A drag chain carries two 22 mm hoses to a cutting carriage. Inner and outer links alternate; this is the inner one, nine per machine and 540 a year.

Datum: the line through its two pins, 70 mm apart. The outer links are 69 wide inside. Their backs lie 28 below the line, on the outside of the bend, and end at the pins. Their lips, on the other side, have their undersides at 26.5 and stop 8 mm short of each pin. The pins are short shoulder rivets, one in each cheek, with a 6 mm shank that is upset in this link.

The chain's upper run must carry itself straight. The two runs lie 201 mm apart, and the hoses may not be bent tighter than a radius of 85. Hot sparks fall on it. The inside must stay open, so that the hoses can be laid in.

The link has to stop the chain twice: straight in one direction, and at a set bend in the other. Both stops can be cut into one folded U of 1.5 mm DC01, which sparks won't melt.

The U is 68 mm wide, with 0.5 mm of play at each cheek. Its back lies 28 mm below the pins and fills all but 0.1 mm of the pitch. The backs of neighbouring links butt, and the upper run stays straight.

For the bend, the runs' spacing needs about 2 x asin(35 / 100.5) = 41 degrees at each pin. The cheeks rise into heels whose sloping ends meet the outer links' lips at 42 degrees. The tightest radius is then 35 / sin 21° = 98 mm, which is safe for the hoses.

The rivets' holes are 6 mm. No bar crosses the top, so the hoses drop in. Laser and two folds make it; 540 a year don't pay for a stamping die.

The part in CadQuery (millimetres):

```python
"""Tight inner chain link."""

import math

import cadquery as cq

LINK_PITCH, LINK_T, LINK_WIDTH, LINK_BACK, LINK_R, LINK_PLAY, LINK_BUTT = 70, 1.5, 72, 28, 23, 0.5, 0.1
LIP_SETBACK = 8
PIN_SHANK = 6
LINK_SWING = {"X": 30, "Y": 42}  # where a link's heel meets the next one's lip


def channel(length, width, side, t):
    """A folded U along x with its back on z = 0; the inside radius is one thickness."""
    inside = (
        cq.Workplane("XY", origin=(0, 0, t))
        .box(length, width - 2 * t, side, centered=(False, True, False))
        .edges("|X and <Z")
        .fillet(t)
    )
    return (
        cq.Workplane("XY")
        .box(length, width, side, centered=(False, True, False))
        .edges("|X and <Z")
        .fillet(2 * t)
        .cut(inside)
    )


def link_side(bore, width, pins=(0, LINK_PITCH)):
    """A link from the side. Its back lies outside the bend, and butts on the next one when the chain is straight."""
    length = LINK_PITCH - LINK_BUTT
    holes = cq.Workplane("XZ").pushPoints([(x, 0) for x in pins]).circle(bore / 2).extrude(width, both=True)
    return (
        cq.Workplane("XZ")
        .moveTo(LINK_PITCH / 2, -(LINK_BACK + 1) / 2)
        .rect(length, LINK_BACK + 1)
        .extrude(width, both=True)
        .union(
            cq.Workplane("XZ")
            .moveTo(LINK_PITCH / 2, 0)
            .slot2D(length + 2 * LINK_R, 2 * LINK_R)
            .extrude(width, both=True)
        )
        .cut(holes)
    )


swing = math.radians(LINK_SWING["Y"])

width = LINK_WIDTH - 2 * (LINK_T + LINK_PLAY)
heel = [
    (
        -LIP_SETBACK * math.cos(swing) + z * math.sin(swing),
        LIP_SETBACK * math.sin(swing) + z * math.cos(swing),
    )
    for z in (LINK_R - 8, LINK_BACK + 1)
]

sheet = channel(LINK_PITCH + 2 * LINK_R + 1, width, 3 * LINK_BACK, LINK_T).translate((-LINK_R, 0, -LINK_BACK))

lips = (
    cq.Workplane("XZ")
    .polyline([(LINK_PITCH - x, z) for x, z in heel] + heel[::-1])
    .close()
    .extrude(width, both=True)
)

result = sheet.intersect(link_side(PIN_SHANK, width).union(lips))
```
